The robot charges through a flat pad on its tail. This part holds the pad off the rear apron. Datum: the apron's outer face, level with the pad's centre; x across, y up, z outwards.

- Pad: 200 × 212 × 40 mm, 2.6 kg, with M6 inserts in its back at (±70, ±80).
- Apron: M6 nuts at x = ±124, y = −84 and −30. It ends at y = −13; above that, the body's skin lies 4 mm further in and can't carry anything.
- Six screw heads, up to 3.3 mm high, stand on the apron behind the pad.
- The pad's lead enters the apron by a 40 mm opening at (0, −45), where a rubber grommet leaves 32 mm clear. Its angled plug, about 35 × 32 mm, must pass.
- The pad's face must stay within 70 mm of the apron, behind a contact edge.

Rain and occasional knocks. 60 a year.

Only the lower half has anything to bolt to, so the part must be stiff enough to carry the pad above the apron. A flat plate would flap. I fold 2 mm 5052 into a hat section: its two side walls run the full 210 mm height and stiffen the web.

The hat is 24 mm deep. That clears the screw heads and gives room for the lead and for the pad's own screws, which go in from behind. The pad's face then stands at 24 + 40 = 64 mm.

The web is 220 mm wide, a little more than the pad. The brims reach out to 272 mm and take the four apron screws. The static moment is 2.6 × 9.81 × 0.044 = 1.1 N m, only 21 N across rows 54 mm apart, so knocks have plenty in hand. A 40 mm hole in the web matches the apron's, and lets the plug through. The apron's grommet leaves 32 mm: the plug is about 21 mm thick, so it goes in nose first and is then turned to bring its arm through.

The part in OpenSCAD (millimetres):

```openscad
/* Receiver mount. Its origin lies on the web's inner face, level with the pad's centre and 22 mm outside the apron's outer face; the axes point as in the brief.
MOUNT_Z, RECEIVER_LEAD and the second figures in MOUNT_BOLTS are heights above the ground. */

$fn = 96;
eps = 0.01;

function pair(x, y) = [[-x, y], [x, y]];
function four(x, y) = concat(pair(x, -y), pair(x, y));

CLEAR = 6.6;  // M6
MOUNT_T = 2;
MOUNT_W = 220;
MOUNT_DEEP = 24;
MOUNT_Z = 360;
MOUNT_H = 210;
MOUNT_BOLTS = concat(pair(124, 276), pair(124, 330));
MOUNT_BRIM = 24;
BRIM_R = 3;
RECEIVER_BOLTS = four(70, 80);
RECEIVER_LEAD = 315;
RECEIVER_WAY = 40;

// Corners of an outline that is symmetric about x = 0, from those on the right.
function mirrored(half) =
    concat(half, [for (i = [len(half) - 1 : -1 : 0]) [-half[i].x, half[i].y]]);

function arc(centre, r, start, end, n = $fn / 4) =
    [for (i = [0 : n]) let (a = start + (end - start) * i / n)
        centre + r * [cos(a), sin(a)]];

// A hat section: its web lies at y = 0, its brims below.
// Sheet metal, bent to an inside radius of one thickness.
module hat(width, deep, thick, brim) {
    upper = [width / 2 - 2 * thick, -thick];
    lower = [width / 2 + thick, 3 * thick - deep];
    tip = lower.x + brim;

    polygon(mirrored(concat(
        arc(upper, 2 * thick, 90, 0),
        arc(lower, thick, 180, 270),
        [[tip, 2 * thick - deep], [tip, thick - deep]],
        arc(lower, 2 * thick, 270, 180),
        arc(upper, thick, 0, 90)
    )));
}

// The mount seen from above, with rounded brim corners and all holes.
module plan() {
    difference() {
        offset(r = BRIM_R)
            square([MOUNT_W + 2 * (MOUNT_T + MOUNT_BRIM - BRIM_R), MOUNT_H - 2 * BRIM_R], center = true);
        for (p = RECEIVER_BOLTS)
            translate(p) circle(d = CLEAR);
        translate([0, RECEIVER_LEAD - MOUNT_Z]) circle(d = RECEIVER_WAY);
        for (p = MOUNT_BOLTS)
            translate([p.x, p.y - MOUNT_Z]) circle(d = CLEAR);
    }
}

module receiver_mount() {
    intersection() {
        rotate([90, 0, 0])
            linear_extrude(height = MOUNT_H + 2, center = true)
                hat(MOUNT_W, MOUNT_DEEP, MOUNT_T, MOUNT_BRIM);
        translate([0, 0, MOUNT_T - MOUNT_DEEP - eps])
            linear_extrude(height = MOUNT_DEEP + 2 * eps)
                plan();
    }
}

receiver_mount();
```
